Position switches on two moving axes of a machine each need a small holder.

- The switch is a threaded M12 x 1 barrel, 50 mm long, weighing 22 g. One 18 mm hexagon nut locks it.
- Its axis must run parallel to the mounting face, 20 mm from it, and the barrel must be adjustable lengthwise.
- The mounting face is flat and at least 40 mm wide. It offers one M6 thread, 20 to 25 mm from the edge on the sensing side.
- The screw must be reachable with a hexagon key before the switch goes in.
- Loads are only the switch, its lead and machine vibration.
- One design has to serve all five places in a machine, so 600 are needed a year.

Two faces at right angles are all this job needs, so a slice of standard 40 x 40 x 4 mm aluminium angle does it. It is sawn 26 mm wide, drilled and tapped, with no bending and no tool to pay for.

One leg lies on the machine with a 6.6 mm hole for the M6 screw. The other leg has an M12 x 1 thread for the switch barrel, so the switch is screwed to its depth and one nut locks it. Both holes are 20 mm from the outside corner, which puts the switch axis at the height asked for. The barrel then lies over the screw, so the bracket is screwed down first.

The 18 mm nut measures 20.8 mm over its corners. It sits on the outside of its leg, with 20 mm from its axis to the machine's face, so it turns freely. The 26 mm width leaves 7 mm of metal beside the barrel. A single screw can let the bracket swivel, but a 22 g switch puts hardly any load on it.

The part in CadQuery (millimetres):

```python
"""Sensor bracket."""

import cadquery as cq

CLEAR = {3: 3.4, 4: 4.5, 5: 5.5, 6: 6.6, 8: 9, 10: 11}
ANGLE, ANGLE_T, ANGLE_W, ANGLE_HOLE = 40, 4, 26, 20


def angle(leg, t, width):
    """A cut of equal angle along X, its legs toward +Y and +Z."""
    return (
        cq.Workplane("YZ")
        .polyline([(0, 0), (leg, 0), (leg, t), (t, t), (t, leg), (0, leg)])
        .close()
        .extrude(width / 2, both=True)
    )


bracket = angle(ANGLE, ANGLE_T, ANGLE_W)
bracket = bracket.cut(
    cq.Workplane("XY").center(0, ANGLE_HOLE).circle(CLEAR[6] / 2).extrude(ANGLE_T)
)
bracket = bracket.cut(
    cq.Workplane("XZ").center(0, ANGLE_HOLE).circle(12 / 2).extrude(-ANGLE_T)
)

result = bracket
```
